- Centre of a soft gripper: carries two finger modules and shares out air, -80 to +280 kPa, from one M5 hose fitting at the front.
- Datum: axis, z = 0 just above the modules' tops (z = -0.1).
- Above: a flat shank face at z = 5, held by four M3 screws at (±13.5, ±5) that reach 4.5 mm down. A ring of 37 mm bore sits round the joint, on a shoulder at z = 3.5.
- Modules: flat backs at x = ±9.5. Each has a lug 7.7 mm wide, 3.5 mm thick and 9.3 mm long, its top at z = -15, with an M4 x 10 screw from below at x = ±5, pulled with 115 N.
- Air leaves through tubes 5.85 mm across that enter 3.9 mm at z = -11.5, y = -6.5 on the right and +6.5 on the left.
- Room: 25 mm to the front.
- 500 a year.

I want every air passage to be a straight cut from outside, with no plugs. A slot 6 x 17 mm, milled from the top down to z = -5.5, is the plenum. The port breaks into it from the front, two 2.5 mm drillings drop from its ends, and a cross drilling from each socket meets one of them.

The shank face is the plenum's lid. An O-ring of 1.5 mm cord lies round it in a groove 1.2 mm deep, a squeeze of 20%.

The sockets are 6 mm across and 4 mm deep. Below them, a slot 8 mm wide across the palm takes both lugs and stops them turning. Each M4 has 7.5 mm of thread in its roof.

The port's boss ends 20.5 mm from the axis and gives 7 mm of M5. The piece is milled from a slug of 6061-T6 round bar, which suits the 39 mm disc, then tumbled and anodised.

The model, in build123d:

```python
"""Hub."""

from math import radians, tan
from build123d import *

PITCH = {3: 0.5, 4: 0.7, 5: 0.8, 6: 1.0, 8: 1.25, 10: 1.5}
TAP_DRILL = {3: 2.5, 4: 3.3, 5: 4.2, 6: 5.0, 8: 6.8, 10: 8.5}
LEAD = 0.4  # lead-in chamfer of the tube sockets
EDGE = 0.3  # broken edges
AIR_D = 2.5  # air drillings
PORT = 5  # pneumatic port M5 x 0.8
FLANGE_D = 39
RING_BORE = 37
SPIGOT_D = RING_BORE - 0.1
HUB_SPIGOT_H = 1.5
FLANGE_SCREW_X = 13.5
FLANGE_SCREW_Y = 5
FLANGE_SCREWS = [(i * FLANGE_SCREW_X, j * FLANGE_SCREW_Y) for i, j in ((1, 1), (-1, 1), (-1, -1), (1, -1))]
DISC_H, WAIST_D, WAIST_H = 3.5, 36, 0.5
HUB_TOP = DISC_H + HUB_SPIGOT_H
BARREL_D, BARREL_H, PALM_D, PALM_H, PALM_EDGE, HUB_FLAT = 32, 8.5, 27, 18.5, 0.8, 9.5
BOSS_W, BOSS_Y, BOSS_LOW, BOSS_BLEND, BOSS_EDGE = 9, 20.5, -7, 2.2, 0.6
PORT_Z, PORT_DEEP = -3.25, 7
PLENUM_W, PLENUM_L, PLENUM_LOW, DROP_LOW = 6, 17, -5.5, -13  # two drillings drop from the plenum to the sockets
SEAL_BORE, SEAL_CORD, SEAL_GROOVE_W, SEAL_GROOVE_DEEP = 20, 1.5, 2, 1.2  # O-ring round the plenum
SOCKET_D, SOCKET_DEEP, SOCKET_Y, SOCKET_Z = 6, 4, 6.5, -11.5
SLOT_W, SLOT_Z = 8, -15  # across the palm, for the lugs of the finger mounts
MOUNT_SCREW_X = 5
MOUNT_SCREW_DEEP = 7.5
UP, DOWN = (0, 0, 1), (0, 0, -1)


def drill_depth(size, thread):
    """Full-diameter depth of the tap drill under a blind thread."""
    return thread + 1.5 * PITCH[size] + 0.1


def point(d):
    """Length of a 140 degree drill point."""
    return d / 2 * tan(radians(20))


def turned(outline):
    """A solid of revolution about z from (radius, z) corners."""
    with BuildPart() as part:
        with BuildSketch(Plane.XZ):
            Polygon(*outline, align=None)
        revolve(axis=Axis.Z)
    return part.part


def hole(at, way, d, depth, lead=0.0, tip=0.0):
    """Cuts a hole from a point along a direction, with a lead-in chamfer and a drill point."""
    mouth = [(d / 2 + lead, 0), (d / 2, lead)] if lead else [(d / 2, 0)]
    add(Plane(at, z_dir=way) * turned([(0, 0), *mouth, (d / 2, depth), (0, depth + tip)]), mode=Mode.SUBTRACT)


def blind_thread(at, way, size, depth, lead=0.0):
    """Cuts a blind thread with the tap drill's hole under it."""
    hole(at, way, size, depth, lead)
    hole(at, way, TAP_DRILL[size], drill_depth(size, depth), tip=point(TAP_DRILL[size]))


def hub_outline():
    """(radius, z) of the disc, from its top face down to the waist."""
    spigot, disc, waist = SPIGOT_D / 2, FLANGE_D / 2, WAIST_D / 2
    return [(spigot - EDGE, HUB_TOP), (spigot, HUB_TOP - EDGE), (spigot, DISC_H), (disc - EDGE, DISC_H), (disc, DISC_H - EDGE),
            (disc, WAIST_H + disc - waist), (waist, WAIST_H)]


def boss_outline():
    """The port's boss from above, out from the hub's axis."""
    with BuildSketch() as boss:
        Rectangle(BOSS_W, BOSS_Y, align=(Align.CENTER, Align.MAX))
        chamfer(boss.vertices().group_by(Axis.Y)[0], BOSS_EDGE)
    return boss.sketch


with BuildPart() as hub:
    with BuildSketch() as barrel:  # barrel with the port boss blended in
        Circle(BARREL_D / 2)
        add(boss_outline())
        fillet(barrel.vertices().group_by(Axis.Y)[2], BOSS_BLEND)
    extrude(amount=BOSS_LOW)
    with BuildSketch():
        Circle(BARREL_D / 2)
    extrude(amount=-BARREL_H)
    with BuildSketch():
        Circle(PALM_D / 2)
    extrude(amount=-PALM_H)
    chamfer(hub.edges().group_by(Axis.Z)[0], PALM_EDGE)
    with BuildSketch():  # flats for the finger mounts
        Rectangle(2 * HUB_FLAT, 3 * BOSS_Y)
    extrude(amount=-PALM_H, mode=Mode.INTERSECT)
    with BuildSketch(Plane.XZ):
        Polygon((0, 0), (WAIST_D / 2, 0), *hub_outline()[::-1], (0, HUB_TOP), align=None)
        with Locations(((SEAL_BORE + SEAL_CORD) / 2, HUB_TOP)):
            Rectangle(SEAL_GROOVE_W, 2 * SEAL_GROOVE_DEEP, mode=Mode.SUBTRACT)
    revolve(axis=Axis.Z)
    extrude(boss_outline(), WAIST_H)
    with BuildSketch(Plane.XY.offset(SLOT_Z)):
        Rectangle(PALM_D, SLOT_W)
    extrude(amount=-PALM_H - SLOT_Z, mode=Mode.SUBTRACT)
    with BuildSketch(Plane.XY.offset(PLENUM_LOW)):
        SlotOverall(PLENUM_L, PLENUM_W, rotation=90)
    extrude(amount=HUB_TOP - PLENUM_LOW, mode=Mode.SUBTRACT)
    hole((0, -BOSS_Y, PORT_Z), (0, 1, 0), PORT, PORT_DEEP, EDGE)
    hole((0, -BOSS_Y, PORT_Z), (0, 1, 0), TAP_DRILL[PORT], BOSS_Y)
    for side in (1, -1):
        mouth = (side * HUB_FLAT, -side * SOCKET_Y, SOCKET_Z)
        hole(mouth, (-side, 0, 0), SOCKET_D, SOCKET_DEEP, LEAD)
        hole(mouth, (-side, 0, 0), AIR_D, HUB_FLAT)
        hole((0, side * SOCKET_Y, PLENUM_LOW), DOWN, AIR_D, PLENUM_LOW - DROP_LOW, tip=point(AIR_D))
        blind_thread((side * MOUNT_SCREW_X, 0, SLOT_Z), UP, 4, MOUNT_SCREW_DEEP, EDGE)
    for x, y in FLANGE_SCREWS:
        hole((x, y, HUB_TOP), DOWN, 3, HUB_TOP)

result = hub.part
```
